A metal frame node on our cargo drone has a pocket that opens upward and would fill with rain. We need a closure for it, 1,200 a year.

Take the pocket's centre line as datum. The opening is 72 mm wide over a length of 56 mm, then narrows to 46 mm wide for the last 15 mm. Its four outermost corners and the two at the narrow end have 8.3 mm radii; the two inner corners of the step have 3.5 mm. The rim is flat and 3 mm wide along the sides, but only 0.5 mm at the two corners farthest from the narrow end, where the node's own corners are cut off at 45 degrees. Below the rim the walls are straight, and nothing crosses the pocket for the first 15 mm.

Screws at the bottom of the pocket hold a leg, so a mechanic must be able to pull the closure out and push it back by hand. It sees rain, hosing, sun and vibration, but no load.

It has to seal by its own spring and come out by hand, which suits a soft cup in EPDM, a rubber that stands sun and water. It is pressed in a two-plate mould.

The skirt follows the pocket's outline but is 0.5 mm smaller on every side, and a lip round its foot makes it grip when pushed in. It is 6 mm deep, well within the 15 mm that are free, and 2 mm thick, so that it can give.

A 1.5 mm roof overlaps the opening by 2.5 mm all round. Along the sides that covers most of the 3 mm rim without standing over its outer edge, where a hose jet could lift it. At the two corners with the 0.5 mm rim, though, such a roof would stand 2 mm over the edge. There it is cut off straight, flush with the node. The underside is hollow, which saves rubber and lets the skirt bend inward at the tight corners.

A plain skirt, 0.2 mm larger than the pocket on every side, doesn't grip reliably. Its 0.2 mm a side makes 0.4 mm over the 72 mm width. Moulded rubber of that size commonly varies by 0.5 mm either way, and 30 degrees of cooling shrinks it by 0.3 mm more than the aluminium round it, so a small plug lies 0.4 mm loose in frost. So the skirt keeps clear of the walls, and the lip stands out 1.2 mm from it and slopes below, to lead it in. The lip is 0.7 mm larger than the pocket on every side, of which 0.3 mm is left in that worst case. It is an undercut, but soft enough to be stripped from a two-plate mould.

The roof alone gives nothing to pull: with those two corners cut, it lies flat on the rim all round, and only its 1.5 mm edge can be picked at. So an upright tab stands across the middle of the roof, 15 mm wide, 10 mm high and 3 mm thick.

The part in FreeCAD (millimetres):

```python
"""Corner plug. A rubber cup that keeps the rain out of the corner's pocket."""

import FreeCAD as App
import Part
from FreeCAD import Vector

CORNER = 78
CORNER_WALL = 3
ROOT_BOLT = 30
CORNER_CUT = 48  # from the middle to the 45 degree faces that cut off two of the node's corners


def both_sides(points):
    """A half outline with y >= 0, completed by its mirror image."""
    return [*points, *[(p[0], -p[1], *p[2:]) for p in reversed(points) if p[1]]]


def outline(points):
    """A closed outline of square corners; the third number rounds that corner."""
    corners = [Vector(x, y, 0) for x, y, r in points]
    arcs = []
    for i, (x, y, r) in enumerate(points):
        corner = corners[i]
        back = (corners[i - 1] - corner).normalize() * r
        ahead = (corners[(i + 1) % len(corners)] - corner).normalize() * r
        middle = corner + (back + ahead) * (1 - 0.5**0.5)
        arcs.append((corner + back, middle, corner + ahead))
    edges = []
    for i, arc in enumerate(arcs):
        edges.append(Part.Arc(*arc).toShape())
        edges.append(Part.LineSegment(arc[2], arcs[(i + 1) % len(arcs)][0]).toShape())
    return Part.Face(Part.Wire(edges))


def pad(face, low, high):
    return face.translated(Vector(0, 0, low)).extrude(Vector(0, 0, high - low))


def corner_pocket(inset=0):
    """The pocket's outline, with every side moved inward by inset; a negative inset enlarges it."""
    w, front, ear = CORNER / 2 - CORNER_WALL - inset, CORNER / 2 - 19 - inset, ROOT_BOLT - 7 - inset
    return outline(both_sides([(w - 1, ear, 8.3 - inset), (front, ear, 3.5 + inset), (front, w, 8.3 - inset), (-w, w, 8.3 - inset)]))


roof = pad(corner_pocket(-2.5), 0, 1.5)
tip = CORNER_CUT * 2**0.5  # where those two faces would meet
triangle = Part.makePolygon([
    Vector(CORNER / 2, CORNER / 2 + tip, 0),
    Vector(-tip, 0, 0),
    Vector(CORNER / 2, -CORNER / 2 - tip, 0),
    Vector(CORNER / 2, CORNER / 2 + tip, 0),
])
roof = roof.common(pad(Part.Face(triangle), 0, 1.5))  # the roof ends flush with them

wall = pad(corner_pocket(0.5), -4.5, 0)
lip = pad(corner_pocket(-0.7), -6, -4.5)  # the lip that grips
lip = lip.makeChamfer(1.2, [e for e in lip.Edges if e.CenterOfMass.z < -5.99])

plug = roof.fuse(wall).fuse(lip)
plug = plug.cut(pad(corner_pocket(2.5), -6, 0))
plug = plug.fuse(Part.makeBox(3, 15, 10, Vector(-1.5, -7.5, 1.5)))  # the tab to pull it out by

result = plug.removeSplitter()
Part.show(result)
```
